Datum: the lid's middle; x along it, y toward the 400 V side, in mm.
- Closes an oil transformer's tank, 1520 x 580 inside, and carries its fittings.
- Rim below: twenty M12 threads on 1580 x 640, eight along each long side with the corners, and two more at each end.
- 10 kV bushings: tails of 72, at x = -280, 0 and 280, y = -150; 72 A each. Four M10 studs on a 123 circle hold each one, on a ring welded to the lid.
- 400 V bushings: four, 1804 A a phase, in a non-magnetic plate with round ends, 160 wide and 450 between end centres, its middle at (75, 150).
- Tap switch: neck of 42 at (-560, 0).
- Three fittings M27 x 2 at x = 560, y = -160, 0 and 160.
- Two lifting lugs, 20 x 100, pass through at x = ±700. Core and coils hang on them, about 2.5 t (estimate).
- Oil pressure 0.3 bar; outdoor bay.
- 120 a year.

Nearly everything that enters the tank passes through this plate, so it is mostly a pattern of holes. A laser cuts them all in one setting from 12 mm mild steel; then the three M27 threads are tapped.

**Thickness.** At 0.3 bar a strip between the bolt rows sees 0.03 x 640²/8 = 1540 N mm a millimetre, or 64 N/mm² in 12 mm plate. Between the 10 kV holes it is about 70, against a yield of 235.

**400 V opening.** One long opening takes the non-magnetic plate with all four bushings. Separate holes in mild steel would close a magnetic ring round each 1804 A phase and heat the lid. At 72 A the 10 kV bushings can have plain holes of 74 mm.

**Lug slots.** They measure 21 x 101 mm and lie 49 mm from the end walls, so the hanging weight has a short way to its support. When core and coils are craned, the pull goes straight through the lugs.

The lid is 1640 x 700 mm, flush with the rim, and painted once lugs and studs are welded on.

CAD program (CadQuery, mm):

```python
"""Tank lid."""

import cadquery as cq


def span(size, middle=0):
    return middle - size / 2, middle + size / 2


def row(count, pitch, middle=0):
    return [middle + (k - (count - 1) / 2) * pitch for k in range(count)]


CLEAR = {5: 5.5, 6: 6.6, 8: 9, 10: 11, 12: 13.5, 16: 17.5, 42: 43}
WELD_PLAY = 0.4
TANK_L = 1520
TANK_W = 580
RIM_W = 60
LID_T = 12
LID_BOLTS = [(x, y) for x in row(8, (TANK_L + RIM_W) / 7) for y in span(TANK_W + RIM_W)] + [(x, y) for x in span(TANK_L + RIM_W) for y in span((TANK_W + RIM_W) / 3)]
LV_PITCH, LV_BUSHING_Y, INSERT_W = 150, 150, 160
HV_POLES, HV_BUSHING_Y = row(3, 280), -150
HV_HOLE = 74
TAP_SWITCH_X = -560
LIFTING_LUG_X = 700
LIFTING_LUG_W = 100
LIFTING_LUG_T = 20
FITTING_D = 27
LID_FITTINGS = {"Relief valve": (560, 0), "Oil level gauge": (560, -160), "Oil thermometer": (560, 160)}


def lid_plate(thickness, hole):
    return (
        cq.Workplane("XY")
        .box(TANK_L + 2 * RIM_W, TANK_W + 2 * RIM_W, thickness, centered=(True, True, False))
        .edges("|Z")
        .fillet(RIM_W / 2)
        .faces(">Z")
        .workplane(origin=(0, 0, thickness))
        .pushPoints(LID_BOLTS)
        .hole(hole)
    )


result = (
    lid_plate(LID_T, CLEAR[12])
    .faces(">Z")
    .workplane(origin=(0, 0, LID_T))
    .pushPoints([(LV_PITCH / 2, LV_BUSHING_Y)])
    .slot2D(3 * LV_PITCH + INSERT_W + WELD_PLAY, INSERT_W + WELD_PLAY)
    .cutThruAll()
    .pushPoints([(x, HV_BUSHING_Y) for x in HV_POLES])
    .hole(HV_HOLE)
    .pushPoints([(TAP_SWITCH_X, 0)])
    .hole(CLEAR[42])
    .pushPoints(list(LID_FITTINGS.values()))
    .hole(FITTING_D)
    .pushPoints([(x, 0) for x in span(2 * LIFTING_LUG_X + 1)])
    .rect(LIFTING_LUG_T + 1, LIFTING_LUG_W + 1)
    .cutThruAll()
)
```
